Design the fixed half of a seal where a quartz tube leaves a water chamber. Lengths are outward from the end plate's outer face.

- The plate is 10 mm thick, with a 30.1 mm hole. The nipple is welded in from both sides.
- The quartz tube, 23 mm outside, slides in from either side and may arrive 1 mm low from the chamber. Metal must not touch it in use.
- The seal is a silicone O-ring, 22.4 x 2.65, to be squeezed by about 20%.
- A nut pushes a flat PTFE washer, 28.4 x 23.4 mm, against the ring. Washer face and nut shoulder lie in one plane, at 29 mm. The nut's M32 x 1.5 thread covers 17 to 26 mm and is drawn to at most 20 Nm.

It holds drinking water at 7.5 bar in the proof test. Six per unit: 1,800 a year.

The ring is squeezed by a cone, so the nut's straight push presses it onto the glass. The cone narrows from 28.8 to 23.8 mm at 30° to the axis. With the washer at 29 mm, the largest circle that fits the ring's room is 2.12 mm, 20% under the cord.

Behind the cone, a 3 mm land clears the quartz by 0.4 mm a side and backs the ring. The bore then opens to 25 mm and ends in a 28 mm funnel, which catches a tube up to 2.5 mm off.

The part is turned from 304 bar, with cone, bore and thread in one chucking. Its 30 mm spigot ends flush with the plate's inner face for the second weld. The thread starts 16 mm from the plate, away from the weld's heat, behind a 3 mm relief. There the wall is 2.3 mm and carries the nut's torque, 20 Nm, at about 7 MPa of shear. The nut's pull, about 3.1 kN, doesn't reach it: it closes between the thread and the nipple's end face, where the nut's shoulder presses on a rim from 28.8 to 30 mm across. That is 55 mm² at 56 MPa, well under the 205 MPa at which 304 yields.

CAD program (FreeCAD, mm):

```python
"""Nipple."""

from math import radians, tan

import FreeCAD as App
import Part
from FreeCAD import Vector

PLATE_T = 10
RELIEF_W = 3
NIPPLE_D = 32
NIPPLE_L = 29
THREAD_EDGE = 1
NIPPLE_THREAD_L, NIPPLE_RELIEF_D = 13, 29.6
SPIGOT_D = 30
FUNNEL_D = 28
FUNNEL_L = 2.5
NIPPLE_BORE, BACK_BORE, LAND_L, LEAD_L = 23.8, 25, 3, 1.5  # close on the sleeve only behind the O-ring
CONE_D, CONE_ANGLE = 28.8, 30  # O-ring seat, for 20% of squeeze
CONE_L = (CONE_D - NIPPLE_BORE) / 2 / tan(radians(CONE_ANGLE))
LAND_AT = NIPPLE_L - CONE_L - LAND_L


def turned(outline):
    """Revolves an outline of (diameter, z) about z."""
    points = [Vector(d / 2, 0, z) for d, z in outline]
    face = Part.Face(Part.makePolygon(points + points[:1]))
    return face.revolve(Vector(0, 0, 0), Vector(0, 0, 1), 360)


thread = NIPPLE_L - NIPPLE_THREAD_L

result = turned([
    (BACK_BORE, FUNNEL_L - PLATE_T), (FUNNEL_D, -PLATE_T), (SPIGOT_D, -PLATE_T), (SPIGOT_D, 0), (NIPPLE_D, 0),
    (NIPPLE_D, thread - RELIEF_W), (NIPPLE_RELIEF_D, thread - RELIEF_W), (NIPPLE_RELIEF_D, thread), (NIPPLE_D, thread),
    (NIPPLE_D, NIPPLE_L - THREAD_EDGE), (NIPPLE_D - 2 * THREAD_EDGE, NIPPLE_L),
    (CONE_D, NIPPLE_L), (NIPPLE_BORE, NIPPLE_L - CONE_L), (NIPPLE_BORE, LAND_AT), (BACK_BORE, LAND_AT - LEAD_L),
])
Part.show(result)
```
